- Job: cover the open joint along the right side of a robot's base, where the side skin's upper edge meets the deck and, farther back, the higher plinth top. It also covers the skin's upright edge at the step.
- Datum: bench level under the arm's upright axis; x to the right, y to the rear.
- Skin: flat outer face at x = 240.5 from y = −535 to 20, then round a corner of radius 198.5 for 56.5°, where the rear rim takes over.
- Top faces to finish flush with: deck z = 104.5, plinth z = 207. The skin ends 2 mm below each, and its step edge stands at y = −71.5.
- M4 threads behind the skin: y = −500, −401, −302, −203 and −104 at z = 98.8; y = −47 at z = 160; y = 9 and 26° and 53° round the corner at z = 201.3.
- Seen from the front of the bench, and wiped often.
- 120 a year.

One strip covers all three joints, so no seam shows at the step. I cut it from 1.52 mm 5052 sheet by laser. The outline is finished while the blank is flat, and only the rear end is then rolled, to a 200 mm outer radius.

Along the deck the strip is 15 mm high, and along the plinth 14 mm. That leaves metal above and below the 4.5 mm screw holes, whose centres lie 5.7 mm under the top edge. At the step its front edge stands at y = −73.5, which hides the skin's edge by 2 mm. The rear edge there is an arc that sweeps up from the low strip to the high one, so the rising part widens toward the top and has room for its own screw.

Nine screws hold it. The blank is brushed before rolling, then powder coated.

The part in build123d (millimetres):

```python
"""Right trim."""

from math import copysign, cos, radians, sin, sqrt
from build123d import *

FOOT_Z = 197.5
CLEARANCE = {2: 2.4, 2.5: 2.9, 3: 3.4, 4: 4.5, 5: 5.5, 6: 6.6, 8: 9}
SHEET = 1.52
HALF_WIDTH = 242
FRONT_Y = -588
FRONT_R = 610
CORNER_R, CORNER_Y, CORNER_SWEEP = 200, 20, 57
CORNER_X = HALF_WIDTH - CORNER_R
FRONT_CENTRE = FRONT_Y + FRONT_R
SIDE_START = FRONT_CENTRE - sqrt(FRONT_R**2 - HALF_WIDTH**2) + 2
DECK_T = 9.53
DECK_Z = 104.5
RIM_H = 15
PLINTH_Z = FOOT_Z + DECK_T
RIM_DROP = 5.7
WALL_END = -73.5
SWOOSH, SWOOSH_SCREW = ((-58, DECK_Z - RIM_H), (-42, 152), (-6, PLINTH_Z - RIM_H + 1)), (-47, 160)
SIDE_SCREWS, TOP_SCREW_Y, CORNER_SCREWS = (-500, -401, -302, -203, -104), 9, (26, 53)


def facing(origin, way, x=None):
    """A place at origin whose z points the given way."""
    return Location(Plane(origin, x_dir=x, z_dir=way))


def half_section(*points, lead=0):
    """The half section of a round piece, from (diameter, z) corners; outside corners get a lead-in."""
    corners = [Vector(d / 2, 0, z) for d, z in points]
    turn = sum(a.cross(b).Y for a, b in zip(corners, corners[1:] + corners[:1]))
    outline = []
    for a, b, c in zip(corners[-1:] + corners[:-1], corners, corners[1:] + corners[:1]):
        back, on = a - b, c - b
        if lead and b.X > 0 and abs(back.dot(on)) < 1e-6 and on.cross(back).Y * turn > 0 and min(back.length, on.length) > 2.5 * lead:
            outline += [b + back.normalized() * lead, b + on.normalized() * lead]
        else:
            outline.append(b)
    return Face(Wire.make_polygon(outline))


def sink(*points):
    """Cuts a round hollow of that half section at each of the current places."""
    add(Solid.revolve(half_section(*points), 360, Axis.Z), mode=Mode.SUBTRACT)


def drilled(d, depth, above=0):
    sink((0, above), (d, above), (d, -depth), (0, -depth))


def block(x, y, z, mode=Mode.ADD):
    """A box between the given limits."""
    with Locations((sum(x) / 2, sum(y) / 2, sum(z) / 2)):
        Box(abs(x[1] - x[0]), abs(y[1] - y[0]), abs(z[1] - z[0]), mode=mode)


def walk(path):
    """The steps of a sheet's face: (start, heading, length, radius, turn). path: start, heading, then lengths and (radius, degrees to the left)."""
    point, heading, steps = Vector(*path[0]), path[1], []
    for move in path[2:]:
        radius, turn = move if isinstance(move, tuple) else (0, 0)
        steps.append((point, heading, abs(radians(turn)) * radius if turn else move, radius, turn))
        point, heading = step_point(steps[-1], 1), heading + turn
    return steps


def step_point(step, part, left=0):
    point, heading, length, radius, turn = step
    side = lambda angle: Vector(-sin(radians(angle)), cos(radians(angle)))
    if not turn:
        return point + side(heading - 90) * length * part + side(heading) * left
    return point + side(heading) * copysign(radius, turn) - side(heading + turn * part) * (copysign(radius, turn) - left)


def section_of(path, thickness):
    """The section of a bent or rolled sheet; its metal lies left of the path."""
    steps, edges = walk(path), []
    for left in (0, thickness):
        for step in steps:
            a, b, c = (step_point(step, part, left) for part in (0, 0.5, 1))
            edges.append(Edge.make_three_point_arc(a, b, c) if step[4] else Edge.make_line(a, c))
    edges += [Edge.make_line(step_point(step, end), step_point(step, end, thickness)) for step, end in ((steps[0], 0), (steps[-1], 1))]
    return Face(Wire(edges))


def sheet(path, thickness, low, high):
    extrude(Pos(0, 0, low) * section_of(path, thickness), high - low, dir=(0, 0, 1))


def arc_path(centre, radius, start, end):
    return ((centre[0] + radius * cos(radians(start)), centre[1] + radius * sin(radians(start))), start + 90, (radius, end - start))


def on_arc(centre, radius, angle, z):
    """A place on an upright round wall: z points outward and y up."""
    out = Vector(cos(radians(angle)), sin(radians(angle)))
    return facing(Vector(*centre, z) + out * radius, out, (-out.Y, out.X, 0))


def other_side(place):
    """The place that mirrors this one across the robot's middle plane."""
    plane, turned = Plane(place), lambda v: Vector(-v.X, v.Y, v.Z)
    return facing(turned(plane.origin), turned(plane.z_dir), -turned(plane.x_dir))


def side_places(inset):
    """The right side's rim screws: along the deck, in the swoosh, along the plinth."""
    flat = lambda y, z: facing((HALF_WIDTH - inset, y, z), (1, 0, 0), (0, 1, 0))
    top = [flat(TOP_SCREW_Y, PLINTH_Z - RIM_DROP)] + [on_arc((CORNER_X, CORNER_Y), CORNER_R - inset, a, PLINTH_Z - RIM_DROP) for a in CORNER_SCREWS]
    return [flat(y, DECK_Z - RIM_DROP) for y in SIDE_SCREWS], [flat(*SWOOSH_SCREW)], top


def side_path(inset, side):
    """The outer face of a side skin or trim, counter-clockwise round the base; side 1 is the right one."""
    corner, run = (CORNER_R - inset, CORNER_SWEEP - 0.5), CORNER_Y - SIDE_START - inset / 2
    if side > 0:
        return ((HALF_WIDTH - inset, CORNER_Y - run), 90, run, corner)
    return (*arc_path((-CORNER_X, CORNER_Y), corner[0], 180 - corner[1], 180), run)


side = 1

with BuildPart() as trim:
    sheet(side_path(0, side), SHEET, DECK_Z - RIM_H, PLINTH_Z)
    block((-250, 250), (FRONT_Y, WALL_END), (DECK_Z, PLINTH_Z), Mode.SUBTRACT)
    with BuildSketch(Plane.YZ):
        with BuildLine():
            ThreePointArc(*SWOOSH)
            Polyline(SWOOSH[2], (250, SWOOSH[2][1]), (250, 0), (SWOOSH[0][0], 0), SWOOSH[0])
        make_face()
    extrude(amount=250, both=True, mode=Mode.SUBTRACT)
    with Locations(*[p if side > 0 else other_side(p) for p in sum(side_places(0), [])]):
        drilled(CLEARANCE[4], 5)

result = trim.part
```
